A driven wheel rides on a trailing arm under a flat deck, and this part ends its upward travel, metal to metal, after a rubber ring has softened the blow.

Take the deck's underside as datum. The deck is 4.76 mm thick and has a 6.6 mm hole straight above the axle. At rest the arm's flat top, 25.4 mm wide, lies 62.1 mm below the datum. The arm swings about a pivot 140 mm ahead of the axle and 78.2 mm below the datum. It must stop when the axle has risen 10 mm. Threaded 6 mm holes open in the arm's top 15 mm ahead of and behind the axle; keep off them.

Count on 660 N: half the weight of the 39 kg robot, times three for a knock, is 574 N, and 15% is added as margin. Dry, indoors. Two per robot, 3,000 a year.

A plain round post under the deck is enough, turned from 12.7 mm bar in 6061-T6. At 660 N the 98 mm² left round its thread see about 7 MPa of plain compression. The arm bears on the post's rear edge, 5.85 mm off its axis, so it bends the post too: 660 × 5.85 = 3,860 N·mm on a section modulus of 191 mm³ adds about 20 MPa. The sum, 27 MPa, is about a ninth of the alloy's yield strength of 240 MPa. Its radius of 6.35 mm stays well inside the 12 mm of plain land on either side of the axle.

Length is the size that matters. The arm tilts as it rises, so it meets the post's rear edge first, 5.85 mm behind the axle once the 0.5 mm chamfer is taken off. There the arm has risen about 10.6 mm when the axle has risen 10.1. That leaves 62.1 − 10.6 = 51.5 mm for the post.

The upper end has a blind M6 thread, 14 mm deep in a hole drilled to 19, for a screw down through the deck. The lower face stays solid. The arm, tilted by about 4° at the stop, strikes only the rear edge of that face and will bruise it slightly.

The model, in FreeCAD:

```python
"""Bump stop. It hangs under the deck, straight over the axle. Its lower face is at z = 0, and the deck's underside at z = 51.5."""

from math import radians, tan

import FreeCAD as App
import Part
from FreeCAD import Vector

POST_D = 12.7
BUMP_STOP_LENGTH = 51.5
POST_CHAMFER = 0.5
END_THREAD, END_DRILL = 14, 19


def tapped_end(z, way, thread=END_THREAD, drill=END_DRILL):
    """The room of an M6 thread with its drilled hole, from the face at z."""
    axis = Vector(0, 0, way)
    threaded = Part.makeCylinder(3, thread, Vector(0, 0, z), axis)
    drilled = Part.makeCylinder(2.5, drill - thread, Vector(0, 0, z + way * thread), axis)
    point = Part.makeCone(2.5, 0, 2.5 / tan(radians(59)), Vector(0, 0, z + way * drill), axis)
    return threaded.multiFuse([drilled, point]).removeSplitter()


part = Part.makeCylinder(POST_D / 2, BUMP_STOP_LENGTH)
part = part.makeChamfer(POST_CHAMFER, [e for e in part.Edges if isinstance(e.Curve, Part.Circle)])
part = part.cut(tapped_end(BUMP_STOP_LENGTH, -1))

result = part
Part.show(result)
```
